A track roller of a crawler turns on this fixed shaft. From the roller's middle, two 30 mm bushes, each 22 mm long, end in thrust faces 42 mm out; a 28 mm bore collar is pressed on at each side, from 42.3 to 67.5 mm. The frame walls' inner faces lie 77 mm out, and inside each is an 8 mm saddle plate with a notch 29 mm wide, whose flat bears on the shaft 11 mm above its axis. M14 bolts come through the walls to keep the shaft in place, and shims of about 1.5 mm fill each end gap. One roller may carry 16.4 kN at a kerb. Oil must be filled into the finished, sealed roller and reach its middle. 1,200 a year.

Here the load should go through the saddles and not through the bolts. The shaft is turned from C45, 151 mm long, with a flat 11 mm above the axis over the last 8 mm of each end. The flats bear in the saddles and stop the shaft from turning.

The journal is 29.83 mm, which leaves running play, and is hardened and ground. The ends step down to 28.05 mm for the press fit of the collars. On a kerb each bush carries 8.2 kN, 41 mm from its saddle: 8,200 × 41 / 2,606 mm³ is about 130 MPa, modest for C45.

Each end is tapped M14, 28 mm deep. One of these holes continues as a 7 mm oil way to the middle, where a 4 mm cross hole lets the oil out. The cross hole lies on the neutral axis, away from the highest bending stress. An M8 × 1 plug closes the oil way at the bottom of the bolt hole.

The model, in build123d:

```python
"""Roller shaft."""

from build123d import *

FRAME_W = 170
FRAME_T = 8
FRAME_IN = FRAME_W / 2 - FRAME_T
ROLLER_BOLT = 14
SHIM_T = 1.5  # chosen from 0.5 to 2.5 to suit the welded frame
JOURNAL, JOURNAL_PLAY, SEAT, SEAT_PRESS = 30, 0.17, 28, 0.05  # pressing in closes the bush by half of this play
END_PLAY = 0.3
COLLAR_TO = 25.5
ROLLER_THRUST = 42
OIL_WAY = 7
OIL_THREAD = 12
OIL_HOLE = 4
ROLLER_SHAFT_L, SHAFT_FLAT, SHAFT_THREAD, SHAFT_DRILLED = 2 * (FRAME_IN - SHIM_T), 11, 28, 34


def outline(points, plane=Plane.XY):
    """A closed outline through points; a third number rounds that corner."""
    with BuildSketch(plane) as sketch:
        with BuildLine():
            Polyline(*[p[:2] for p in points], close=True)
        make_face()
        for x, y, r in (p for p in points if len(p) > 2):
            fillet(sketch.vertices().sort_by_distance((x, y, 0))[0], r)
    return sketch.sketch


def half_section(points):
    """Radius and height of a piece that is round about z."""
    return outline(points, Plane.XZ)


def both_ends(points):
    """Adds the mirror image, in the second coordinate, of a run of points."""
    return [*points, *[(a, -b, *r) for a, b, *r in reversed(points)]]


def shaft_profile(thrust, length):
    """From one end of a roller's or idler's shaft to its journal."""
    seat, journal, shoulder = (SEAT + SEAT_PRESS) / 2, (JOURNAL - JOURNAL_PLAY) / 2, thrust + END_PLAY
    return [(seat - 0.8, length / 2), (seat, length / 2 - 1.5), (seat, shoulder), (journal - 0.3, shoulder), (journal, shoulder - 0.6)]


end = ROLLER_SHAFT_L / 2
with BuildPart() as shaft:
    revolve(half_section(both_ends([(0, end - SHAFT_DRILLED), (6, end - SHAFT_DRILLED), (6, end - SHAFT_THREAD), (ROLLER_BOLT / 2, end - SHAFT_THREAD), (ROLLER_BOLT / 2, end),
                                    *shaft_profile(ROLLER_THRUST, ROLLER_SHAFT_L)])), Axis.Z)
    with Locations((0, SHAFT_FLAT + 5, end), (0, SHAFT_FLAT + 5, -end)):
        Box(SEAT, 10, 2 * (end - ROLLER_THRUST - COLLAR_TO), mode=Mode.SUBTRACT)
    with Locations((0, 0, end - SHAFT_DRILLED)):  # oil way; its M8 x 1 plug lies under one of the bolts
        CounterBoreHole(OIL_WAY / 2, 4, OIL_THREAD, end - SHAFT_DRILLED + 2)
    with BuildSketch(Plane.YZ):  # on the neutral axis
        Circle(OIL_HOLE / 2)
    extrude(amount=JOURNAL, mode=Mode.SUBTRACT)

result = shaft.part
```
